- Fixed tube that holds a robot's main shaft under a vacuum chamber. 300 a year.
- Heights run up from its lower face; angles are seen from above.
- Two 35 × 55 × 10 bearings at 4 and 74; a 40 × 50 × 7 vacuum seal at 86 to 93. Air lifts the shaft with 127 N; the arm adds 9 N m.
- Chamber flange at 98: 56 mm spigot hole with an O-ring at its mouth, M6 threads on an 84 mm circle at 75 degrees and every 90. They can be reached only from below.
- A 10 mm plate rests at 8, bore 70. Its 67 mm slot passes the tube sideways. M4 threads at 10, 55, 235 and 280 degrees, 4 mm dowel at 325, all on 84 mm.
- A 6 mm stop pin hangs at 296 degrees, same circle.
- Bearing cover below: four M3 screws on 64 mm, from 30 degrees.
- Belt teeth pass 34.5 mm from the axis at 32 to 41.

The plate's slot and the belt both limit the tube, so it is 66 mm outside. Around the 55 mm bearings that leaves a 5.5 mm wall.

The bearings load from below against a shoulder where the bore narrows to 50 mm; this shoulder takes the air's lift. The seal sits just above, and a 44 mm bore keeps it from being drawn into the chamber.

A 106 mm head bolts to the flange and a 96 mm foot carries the plate. The M6 screws go in from the side, between head and foot, and 8 mm holes through the foot let the key reach them.

I turn it from solid 6061. A casting could leak through its pores, and at 300 a year would still need all these seats cut. Both bearing seats, the seal seat and the two pilots are turned in one chucking, so that shaft, plate and flange share one axis. The holes follow.

The part in CadQuery (millimetres):

```python
"""Housing."""

import cadquery as cq
from math import cos, radians, sin

PITCH = {3: 0.5, 4: 0.7, 6: 1.0}
CLEARANCE = {3: 3.4, 4: 4.5, 6: 6.6}
COUNTERBORE = {4: 8, 6: 11}
HEAD_DEPTH = {4: 4.4, 6: 6.4}
EDGE = 0.5
PILOT_PLAY = 0.04
PIN_TIGHT = 3.98
Z_FLANGE = 342
Z_NECK, Z_PLATE, PLATE_T, Z_HOUSING = 322, 252, 10, 244
Z_PLATE_TOP = Z_PLATE + PLATE_T
SPIGOT_D = 56
SPIGOT_H = 4
MAIN_BEARING = (35, 55, 10)
MAIN_SEAL = (40, 50, 7)
Z_MAIN_BEARINGS, Z_MAIN_SEAL = (248, 318), 330
Z_SHOULDER = Z_MAIN_BEARINGS[1] + MAIN_BEARING[2]
HOUSING_D, PLATE_BORE = 66, 70
HOUSING_OUT = [(96, Z_PLATE), (PLATE_BORE - PILOT_PLAY, Z_PLATE_TOP), (HOUSING_D, Z_NECK), (106, Z_FLANGE), (SPIGOT_D - PILOT_PLAY, Z_FLANGE + SPIGOT_H)]
HOUSING_IN = [(MAIN_BEARING[1], Z_SHOULDER), (MAIN_SEAL[1], Z_MAIN_SEAL + MAIN_SEAL[2]), (44, Z_FLANGE + SPIGOT_H)]
HOUSING_BOLT_R = 42
HOUSING_BOLT_ANGLE = 75
RETAINER_THREAD = 7
ROTATION_ANGLE = 296
STOP_R = 42
STOP_PIN_TIGHT = 5.98


def polar(radius, angle):
    return radius * cos(radians(angle)), radius * sin(radians(angle))


def bolt_circle(radius, count, start=0):
    return [polar(radius, start + k * 360 / count) for k in range(count)]


HOUSING_BOLTS = bolt_circle(HOUSING_BOLT_R, 4, HOUSING_BOLT_ANGLE)
RETAINER_SCREWS = bolt_circle(32, 4, 30)
PLATE_SCREWS = [polar(HOUSING_BOLT_R, a) for a in (235, 280, 10, 55)]
PLATE_DOWEL = [polar(HOUSING_BOLT_R, 325)]
FIXED_STOP = [polar(STOP_R, ROTATION_ANGLE)]


def stepped(steps, base, side=1):
    """Corner points (r, z) of a stepped outside (side 1) or bore (side -1), with its edges chamfered."""
    points = [(steps[0][0] / 2 - side * EDGE, 0), (steps[0][0] / 2, EDGE)]
    for (d, top), (following, _) in zip(steps, steps[1:]):
        a, b, z = d / 2, following / 2, top - base
        edge = EDGE if abs(b - a) > 1 else 0.3
        if abs(b - a) < edge:
            points += [(a, z - EDGE), (b, z + EDGE)]
        elif (b - a) * side > 0:
            points += [(a, z), (b - side * edge, z), (b, z + edge)]
        else:
            points += [(a, z - edge), (a - side * edge, z), (b, z)]
    r, z = steps[-1][0] / 2, steps[-1][1] - base
    return points + [(r, z - EDGE), (r - side * EDGE, z)]


def turned(base, outside, inside):
    points = stepped(outside, base) + stepped(inside, base, -1)[::-1]
    return cq.Workplane("XZ").polyline(points).close().revolve(360, (0, 0, 0), (0, 1, 0))


def holes(points, d, z0, z1):
    return cq.Workplane("XY", origin=(0, 0, z0)).pushPoints(points).circle(d / 2).extrude(z1 - z0)


def blind_threads(points, size, mouth, depth):
    """Tapped from the mouth over depth, drilled three pitches further."""
    tapped = holes(points, size, mouth, mouth + depth)
    return tapped.union(holes(points, size - PITCH[size], mouth, mouth + depth + 3 * PITCH[size]))


foot = Z_PLATE - Z_HOUSING
housing = (
    turned(Z_HOUSING, HOUSING_OUT, HOUSING_IN)
    .cut(holes(HOUSING_BOLTS, CLEARANCE[6], Z_NECK - Z_HOUSING, Z_FLANGE - Z_HOUSING))
    .cut(holes(HOUSING_BOLTS, COUNTERBORE[4], 0, foot))  # ways for the driver
    .cut(holes(PLATE_SCREWS, CLEARANCE[4], 0, foot))
    .cut(holes(PLATE_SCREWS, COUNTERBORE[4], 0, HEAD_DEPTH[4]))
    .cut(holes(PLATE_DOWEL, PIN_TIGHT, 0, foot))
    .cut(holes(FIXED_STOP, STOP_PIN_TIGHT, 0, foot))
    .cut(blind_threads(RETAINER_SCREWS, 3, 0, RETAINER_THREAD))
)

result = housing
```
